- Side member of a calf frame, one on each side of the leg. All places count from the knee's axis.
- Knee end: a hinge casting whose neck ends at 44 mm, with a spigot of 16.2 × 8 mm for the tube. Welded.
- A 16 mm tube slides inside to set the leg's length. At the longest setting its end lies at 203 mm.
- On top, at 208 mm: a welded boss for a clamp screw, with a 7.9 mm pilot.
- Underneath, at 222 mm: an M3 screw that limits the slide.
- Underneath, at 250 mm: a welded post, 16 mm across.
- At 196 mm: a welded cross strip, 25 mm wide. At 130 and 228 mm: snap clips of a leg support, made for 20 mm.
- Worst load: a stall against the knee's stop, estimated at 133 N m of bending at 44 mm.
- Wiped with disinfectant.
- 3,000 a year.

A stall sets the material. The tube is 20 mm across with a 1.8 mm wall, a section modulus of 430 mm³, so 133 N m gives about 310 MPa. S355 stays below yield; S235 would bend for good.

The wall leaves a 16.4 mm bore: 0.4 mm of play for the sliding tube and a close seat for the casting's spigot.

It is sawn to run from 44 to 272 mm. That passes the post's weld by 14 mm and leaves 69 mm of overlap with the inner tube at the longest setting.

An 8 mm hole on top locates the boss and lets the clamp screw through. The M3 thread lies underneath. Both are far from the knee, where the bending moment has dropped. The welded frame is chromed.

CAD program (OpenSCAD, mm):

```openscad
// Calf tube.

$fn = 96;

tube_d = 20;
tube_wall = 1.8;
neck_to = 44;
calf_end = 272;
calf_knob = 208;
slide_stop_s = 222;
pilot_d = 8;
slide_stop_d = 3;
eps = 0.01;

// A tube along x. holes: [place, diameter] in its top, here one for the clamp boss.
module side_tube(d, start, end, holes) {
    difference() {
        translate([start, 0, 0])
            rotate([0, 90, 0])
                cylinder(d = d, h = end - start);
        translate([start - eps, 0, 0])
            rotate([0, 90, 0])
                cylinder(d = d - 2 * tube_wall, h = end - start + 2 * eps);
        for (hole = holes)
            translate([hole[0], 0, 0])
                cylinder(d = hole[1], h = d);
    }
}

difference() {
    side_tube(tube_d, neck_to, calf_end, [[calf_knob, pilot_d]]);
    translate([slide_stop_s, 0, -tube_d])
        cylinder(d = slide_stop_d, h = tube_d);
}
```
